A brush arm of a cleaning robot hangs from a pivot flange that stands 21 mm away from it, and this part is the arm's side of that joint, with 13 mm spacers between the two flanges. With the pivot axis as centre and the arm pointing to 0°, it meets three M5 screws on a 72 mm radius at 60°, 180° and 300°, two M6 screws on 60 mm at 0° and -120° that clamp the motor from the far side and end here, a 25 mm cross tube on 60 mm at 120° that must be held fast, and two 4 mm locating pins 8 mm along the arm and 58 mm to either side. On the axis it carries, in half the arms, the chain wheel's bearing, 25 × 37 × 7 mm, which the arm's cover with its 33 mm hole closes from the arm side; jolts put 68 Nm about the pivot through the joint, and 600 are made a year.

Arm and pivot flange are flat and parallel, so this is a flat disc, laser-cut from 6061-T6 and finished on the mill.

Its 160 mm diameter leaves 7.3 mm of metal outside the cross tube's 25.3 mm hole. An M4 set screw goes in from the rim there and holds the tube. Thickness comes from the bearing: a 7 mm deep seat and a 1 mm lip make 8 mm. The lip is 33 mm across, the same as the cover's hole, so the outer ring is trapped between the two without a circlip. The seat is 36.98 mm, slightly tight.

The same 8 mm gives the motor's M6 screws more than one diameter of thread. The three M5 holes are plain. Shared between them, 68 Nm is 68 / (3 × 0.072) = 315 N each. Pin holes are reamed 0.03 mm over size, so the flange goes on by hand and still lines up with the arm.

The part in build123d (millimetres):

```python
"""Root flange, with the pivot axis on z. The arm points to -17.4 degrees here, not to 0, and all angles turn with it; it lies on the face at z = 8, and the pivot flange is on the side of z = 0."""

import math
from collections import namedtuple
from build123d import *

def polar(radius, angle, start=(0, 0)):
    return (start[0] + radius * math.cos(math.radians(angle)), start[1] + radius * math.sin(math.radians(angle)))


def ring(radius, count, first=0):
    return [polar(radius, first + 360 * k / count) for k in range(count)]


Drilled = namedtuple("Drilled", "at along d depth tapped sink pitch reamed", defaults=(0, 0, 0, 0))
DOWN = (0, 0, -1)
PITCH = {3: 0.5, 4: 0.7, 5: 0.8, 6: 1, 8: 1.25, 10: 1.5, 12: 1.75, 16: 2}
CLEAR = {3: 3.4, 4: 4.5, 5: 5.5, 6: 6.6, 8: 9, 10: 11, 12: 12.5}
BEARINGS = {6000: (10, 26, 8), 6003: (17, 35, 10), 6004: (20, 42, 12), 6005: (25, 47, 12), 6805: (25, 37, 7), 6904: (20, 37, 9)}  # stainless, sealed on both sides; C3 play in wheels and rollers
SNUG = 0.02
SLIP = 0.03
POST_R = 60
POST_ANGLE = 60
PIVOT_Z = 182
BRUSH_R = 90
CHAIN_PITCH = 8
CHAIN_LINKS = 98
CHAIN_SPARE = 1
SPROCKET_TEETH = 21
ARM_L = ((CHAIN_LINKS - SPROCKET_TEETH) * CHAIN_PITCH - CHAIN_SPARE) / 2
ARM_ANGLE = -math.degrees(math.asin((PIVOT_Z - BRUSH_R) / ARM_L))
ROOT_R = 80
ROOT_LIP_D = 33  # root flange and back cover trap the root bearing's outer ring between them
FLANGE_T = 8
ARM_POSTS = [polar(POST_R, ARM_ANGLE), polar(POST_R, ARM_ANGLE - 2 * POST_ANGLE)]
CROSS_ANGLE = ARM_ANGLE + 2 * POST_ANGLE
CROSS_D = 25
TUBE_PLAY = 0.3
CROSS_AT = polar(POST_R, CROSS_ANGLE)
RIM_SCREW_R = 72
FLANGE_SCREWS = ring(RIM_SCREW_R, 3, ARM_ANGLE + 60)
DOWELS = [(8, -58), (8, 58)]
DOWEL_D = 4


def tap_drill(hole):
    if hole.reamed:
        return round(4 * hole.d - 1) / 4
    return round((hole.d - (hole.pitch or PITCH[hole.d])) * 20) / 20 if hole.tapped else hole.d


def through(at, along, size, wall, pitch=0):
    """A hole that is tapped right through a wall."""
    past = 2 * (pitch or PITCH[size])
    return Drilled(at, along, size, wall + 2 * past, wall + past, 0, pitch)


def reamed(at, along, d, depth):
    """A reamed hole, drilled a millimetre deeper."""
    return Drilled(at, along, d, depth + 1, reamed=depth)


def drill(holes):
    """Cuts drilled, tapped and countersunk holes into the part being built."""
    cutters = []
    for hole in holes:
        r, major = tap_drill(hole) / 2, hole.d / 2
        mouth = [(hole.sink / 2, 0), (major, hole.sink / 2 - major)] if hole.sink else [(major, 0)]
        sized = hole.tapped or hole.reamed
        thread = [(major, sized), (r, sized)] if sized else []
        points = [(0, 0), *mouth, *thread, (r, hole.depth), (0, hole.depth + r / math.tan(math.radians(59)))]
        section = Face(Wire.make_polygon([(x, 0, z) for x, z in points]))
        cutters.append(Plane(hole.at, z_dir=hole.along) * Solid.revolve(section, 360, Axis.Z))
    add(cutters, mode=Mode.SUBTRACT)


def pierce(points, d):
    """Round holes in the sketch being built."""
    with Locations(*points):
        Circle(d / 2, mode=Mode.SUBTRACT)


def boss(d, start, end, plane=Plane.XY, mode=Mode.ADD):
    """A cylinder along a plane's normal, in the part being built."""
    with Locations(plane.offset((start + end) / 2)):
        Cylinder(d / 2, abs(end - start), mode=mode)


def on_arm(along, across):
    return polar(across, ARM_ANGLE + 90, polar(along, ARM_ANGLE))


def dowel_holes(z, along, fit, wall, places=DOWELS):
    return [reamed((*on_arm(*at), z), along, DOWEL_D + fit, wall + 1) for at in places]


ROOT_FLANGE_HOLES = ([Drilled((*at, FLANGE_T), DOWN, CLEAR[5], FLANGE_T + 1) for at in FLANGE_SCREWS] + [through((*at, FLANGE_T), DOWN, 6, FLANGE_T) for at in ARM_POSTS]
                     + dowel_holes(FLANGE_T, DOWN, SLIP, FLANGE_T))
ROOT_SET_SCREW = [through((*polar(ROOT_R, CROSS_ANGLE), FLANGE_T / 2), (*polar(-1, CROSS_ANGLE), 0), 4, 8)]


def flange_sketch():
    with BuildSketch() as flat:
        Circle(ROOT_R)
        pierce([CROSS_AT], CROSS_D + TUBE_PLAY)
    return flat.sketch


with BuildPart() as flange:
    with BuildSketch():
        add(flange_sketch())
        pierce([(0, 0)], ROOT_LIP_D)
    extrude(amount=FLANGE_T)
    boss(BEARINGS[6805][1] - SNUG, FLANGE_T - BEARINGS[6805][2], FLANGE_T, mode=Mode.SUBTRACT)
    drill(ROOT_FLANGE_HOLES + ROOT_SET_SCREW)

result = flange.part
```
